- One of two opposed catches that hold a slide-on battery under an underwater vehicle. Finger and thumb pinch them together to free it.
- Datum: midway between the two catches; x outward.
- Battery pin: at x 13.5, with a 2.5 mm neck under a 6 mm conical head that pushes the catch aside on entry.
- Guide: a channel 12.4 mm wide and 2.7 mm deep, from x 5.5 to 22, then a slot 7.4 mm wide. The battery's side is at x 28.5.
- Travel: 2.5 mm inward.
- Spring: 5 mm outside, 3.8 mm inside, 16 mm long, lying between the two catches in a pocket 16.4 mm long, 5.4 mm wide and 5.3 mm deep, centred on the channel's depth; 6 N at rest, 13 N pinched.
- Pull on the battery: 50 N, shared by two.
- Sand and salt water; wet, cold fingers. 4,000 a year: two batteries to a vehicle, two catches to each.

A flat slide, 2.5 mm thick and 12 mm wide, fills the guide with 0.2 mm of play. Its shoulder at x 22 stops it outward. Its inner end at x 8 stops it after 2.5 mm of travel, so the channel needs no other stops.

A 7.8 mm hole is centred at x 16. At rest its inner edge lies close to the pin's neck and catches the head by 1.6 mm. Pinched in, the hole is centred on the pin and the 6 mm head passes freely.

A small peg enters the spring and keeps it in line. Outside, a 7 mm stem carries a paddle of 18 x 9 mm, large enough for cold fingers and still 2 mm clear of the battery's side when pinched.

Because the pair faces opposite ways, a sideways knock that opens one catch shuts the other.

Glass-filled nylon slides wet and doesn't rust. The shape is symmetrical, so one moulding serves all four places.

The model, in build123d:

```python
"""Latch. Two face each other and are pinched together; a knock that would open one shuts the other."""

import math
from build123d import *

SIDES = (1, -1)
DRAFT = 1
LATCH_H = 12
LATCH_T = 2.5
LATCH_TRAVEL = 2.5
LATCH_SHOULDER = 22
LATCH_STEM = 7
PADDLE_X = 33
PADDLE_L = 18
PADDLE_H = 9
BARB_X = 13.5
BARB_NECK_D = 2.5
SPRING_L = 16


def rounded(w, h, r, grow=0, at=(0, 0), plane=Plane.XY):
    with BuildSketch(plane) as sketch:
        with Locations(at):
            SlotOverall(w + 2 * grow, h + 2 * grow) if r >= h / 2 else RectangleRounded(w + 2 * grow, h + 2 * grow, r + grow)
    return sketch.sketch


def wedge(x, y, z0, z1, w, l, r=1, draft=DRAFT, turn=0):
    """A rib, window or notch: w by l at z0, wider toward z1."""
    grow = abs(z1 - z0) * math.tan(math.radians(draft))
    return Solid.make_loft([(Pos(x, y, z) * Rot(Z=turn) * rounded(w + 2 * g, l + 2 * g, r)).wire() for z, g in ((z0, 0), (z1, grow))], ruled=True)


half = [(SPRING_L / 2 - 2, 1.2), (SPRING_L / 2, 1.2), (SPRING_L / 2, LATCH_H / 2), (LATCH_SHOULDER, LATCH_H / 2), (LATCH_SHOULDER, LATCH_STEM / 2), (PADDLE_X + 1, LATCH_STEM / 2)]
with BuildPart() as latch:
    with BuildSketch():
        Polygon(*((x, -y) for x, y in half), *half[::-1], align=None)
        with Locations((BARB_X + LATCH_TRAVEL, 0)):
            Circle(BARB_NECK_D / 2 + LATCH_TRAVEL + 0.15, mode=Mode.SUBTRACT)
    extrude(amount=LATCH_T)
    for k in SIDES:
        add(wedge(PADDLE_X + LATCH_T / 2, 0, k * PADDLE_L / 2, 0, LATCH_T - 0.3, PADDLE_H - 0.3, 0.9))

result = latch.part
```
